- What it does: closes the outer race of a crossed roller bearing in a robot joint, so that the rollers can be laid in first. It also sets the preload.
- Datum: the shoulder in the gear housing that it stands on. Distances run forward.
- Bores round it: 32 mm in the gear housing up to 1.2, then 32 mm in the front ring up to a face at 3.2. The two housings clamp on each other, and that face must not touch this ring.
- Rollers: 2 mm, crossed at 45° on a 26.5 mm circle centred at 3.3. The front ring has the other half of the V.
- Inside it turns a flange 26 mm across.
- Six M1.6 screw tips on a 28.4 mm circle stand 0.3 out of the shoulder.
- Load: 63 N sideways plus tilt from the link; slow turning, greased.
- Quantity: 1,500 a year.

It is a small hard ring with a race on one end, so it is turned from 100Cr6 tube, hardened through, and ground on raceway, outside and faces.

The outside is 31.99 mm and bridges both bores, so it also lines up the two housings. At 3.1 mm long it leaves 0.1 mm to the front ring's face. The clamping force then goes through the housings, and this ring's length, with the size of the rollers, decides how hard they are squeezed.

The body is 2.2 mm long with a 27 mm bore, 0.5 mm a side off the flange. Behind it stands a foot 0.9 mm long with a 30.4 mm bore. The foot passes 0.2 mm outside the screw tips, which end in the recess. It is also a narrow face that is quick to grind, so it is ground last, to suit the bearing that it goes into.

The part in OpenSCAD (millimetres):

```openscad
// Bearing race ring. Here z runs rearward from the raceway end; the foot's face, at z = 3.1, stands on the housing's shoulder.

$fn = 256;

SLIP = 0.01;  // off the shaft of a pilot
EDGE = 0.2;
ROLLER_D = 2.0;
ROLLER_PCD = 26.5;
RACE_GAP = 0.25;
RACE_SPLIT = 0.2;
RACE_RING_D = 32;
RACE_RING_L = 3.1;
RACE_BODY_L = 2.2;
RACE_FOOT_BORE = 30.4;
VEE = ROLLER_D / sqrt(2);  // from the rollers' circle to the root of each V
VEE_MOUTH = VEE - RACE_GAP;
OUTER_LAND_D = ROLLER_PCD + 2 * RACE_GAP;
VEE_ROOT_D = ROLLER_PCD + 2 * VEE;

// The half section of the ring, with its chamfers; x is the radius, y the height.
module half_section() {
    outside_r = (RACE_RING_D - SLIP) / 2;
    land_r = OUTER_LAND_D / 2;
    foot_r = RACE_FOOT_BORE / 2;

    polygon([
        // outside
        [outside_r - EDGE, 0],
        [outside_r, EDGE],
        [outside_r, RACE_RING_L - EDGE],
        [outside_r - EDGE, RACE_RING_L],
        // inside
        [foot_r, RACE_RING_L],
        [foot_r, RACE_BODY_L],
        [land_r + EDGE, RACE_BODY_L],
        [land_r, RACE_BODY_L - EDGE],
        [land_r, VEE_MOUTH - RACE_SPLIT],
        [VEE_ROOT_D / 2 - RACE_SPLIT, 0]
    ]);
}

// rear half of the outer raceway, and the gear housing's pilot; its foot stands outside the six screw tips
module ring() {
    rotate_extrude() half_section();
}

ring();
```
